- Four identical cross frames tie a drone's two longerons together, and carry its deck and gas cylinder: 200 a year.
- Datum: middle plane x = 0, shell joint z = 0, and y forward from the frame's aft face.
- Longerons: inner faces at x = ±123. Their lower flanges reach in to x = ±100 at z = -85 to -83.5.
- Belly floor at z = -103, glued. Deck underside at z = -42, 172 wide.
- All fasteners at y = 11. Rivets of 3 mm: to each longeron at z = -55 and -73; to the deck at x = 0 and ±70, on two of the frames. M4 cylinder saddle screws at x = ±36, on the other two.
- Cylinder with fittings and gas: 4.4 kg, at 3 g in a hard landing, shared by two frames.
- On one frame a 12 mm wide strut also presses forward at x = 0, z = -101 to -89, with about 150 N.
- Antenna cables pass through lengthwise.

The frame needs a stiff web and a flange toward each neighbour. Folded sheet gives both in one piece, so I cut 1 mm 5052-H32 by laser and fold it. This alloy takes a bend radius of one thickness.

The web is stepped. Its lower part is 194 mm wide and passes between the longerons' lower flanges, with 3 mm free on each side. The upper part reaches the longerons. All flanges are 18 mm deep, which puts the fasteners near their middle.

The top flange has both hole patterns, so one piece serves all four places.

Three 50 x 30 mm windows save weight and pass the cables. Bending is low: 65 N / 2 x 87 mm = 2.8 N m, over the 463 mm³ that the web has at a window, is 6 MPa. The strut presses on the strip below the middle window. I estimate 96 MPa there, about half of yield, which is still to be tested.

CAD program (FreeCAD, mm):

```python
"""Bulkhead, drawn with its web lying flat: y here is the brief's z, and z here is 1 minus the brief's y, so the flanges point to -z."""

import FreeCAD as App
import Part
from FreeCAD import Vector

SIDES = (-1, 1)  # left (port), right
M4_CLEAR = 4.5
RIVET_HOLE = 3.1
FLOOR = -103  # inner face of the belly's flat floor
LONGERON_X = 123
LONGERON_LOW = -85
SILL_X = 100
BULKHEAD_T, BULKHEAD_TOP, BULKHEAD_LIP = 1, -42, 18
DECK_W = 172
SADDLE_SCREW_X = 36
LIP_MID = 11

bend = 2 * BULKHEAD_T
half, low, top, step, lip = LONGERON_X - bend, FLOOR + bend, BULKHEAD_TOP - bend, LONGERON_LOW + 4, BULKHEAD_LIP - bend


def slot(x, y, length, width):
    """A slot along x, as a cutter through the web."""
    r, c = width / 2, (length - width) / 2
    z = -1
    wire = Part.Wire([
        Part.LineSegment(Vector(x - c, y - r, z), Vector(x + c, y - r, z)).toShape(),
        Part.Arc(Vector(x + c, y - r, z), Vector(x + c + r, y, z), Vector(x + c, y + r, z)).toShape(),
        Part.LineSegment(Vector(x + c, y + r, z), Vector(x - c, y + r, z)).toShape(),
        Part.Arc(Vector(x - c, y + r, z), Vector(x - c - r, y, z), Vector(x - c, y - r, z)).toShape(),
    ])
    return Part.Face(wire).extrude(Vector(0, 0, BULKHEAD_T + 2))


def flange(x, y, heading, width):
    """The bend and the flat of a flange whose bend begins at (x, y) and heads away from the web."""
    t = BULKHEAD_T
    w = width / 2
    edge = Part.Face(Part.makePolygon([
        Vector(-w, 0, 0), Vector(w, 0, 0), Vector(w, 0, t), Vector(-w, 0, t), Vector(-w, 0, 0),
    ]))
    curve = edge.revolve(Vector(0, 0, -t), Vector(-1, 0, 0), 90)

    end = -t - lip
    flat = Part.makeBox(width, t, lip, Vector(-w, t, end))
    corners = [e for e in flat.Edges if abs(e.CenterOfMass.z - end) < 0.01 and e.Length < 2 * t]
    flat = flat.makeFillet(3, corners)

    place = App.Placement(Vector(x, y, 0), App.Rotation(Vector(0, 0, 1), heading))
    return [s.transformed(place.toMatrix()) for s in (curve, flat)]


# web
right = [(SILL_X - 3, low), (SILL_X - 3, step), (half, step), (half, top)]
outline = right + [(-x, y) for x, y in reversed(right)]
points = [Vector(x, y, 0) for x, y in outline]
web = Part.Face(Part.makePolygon(points + points[:1])).extrude(Vector(0, 0, BULKHEAD_T))
inner_corners = [
    e for e in web.Edges
    if abs(abs(e.CenterOfMass.x) - (SILL_X - 3)) < 0.01 and abs(e.CenterOfMass.y - step) < 0.01
]
web = web.makeFillet(2, inner_corners)
web = web.cut([slot(x, (low + top) / 2, 50, 30) for x in (-62, 0, 62)])

# flanges
flanges = []
for s in SIDES:
    flanges += flange(s * half, (step + top) / 2 - 1, -90 * s, top - step - 2)
flanges += flange(0, top, 0, DECK_W)
flanges += flange(0, low, 180, 2 * (SILL_X - 3))
part = web.multiFuse(flanges).removeSplitter()

# holes in the flanges
hole_z = BULKHEAD_T - LIP_MID
holes = [
    Part.makeCylinder(RIVET_HOLE / 2, 2 * LONGERON_X + 2, Vector(-LONGERON_X - 1, y, hole_z), Vector(1, 0, 0))
    for y in (-73, -55)
]
holes += [
    Part.makeCylinder(RIVET_HOLE / 2, bend + 1, Vector(x, top, hole_z), Vector(0, 1, 0))
    for x in (-70, 0, 70)
]
holes += [
    Part.makeCylinder(M4_CLEAR / 2, bend + 1, Vector(s * SADDLE_SCREW_X, top, hole_z), Vector(0, 1, 0))
    for s in SIDES
]

result = part.cut(holes)
Part.show(result)
```
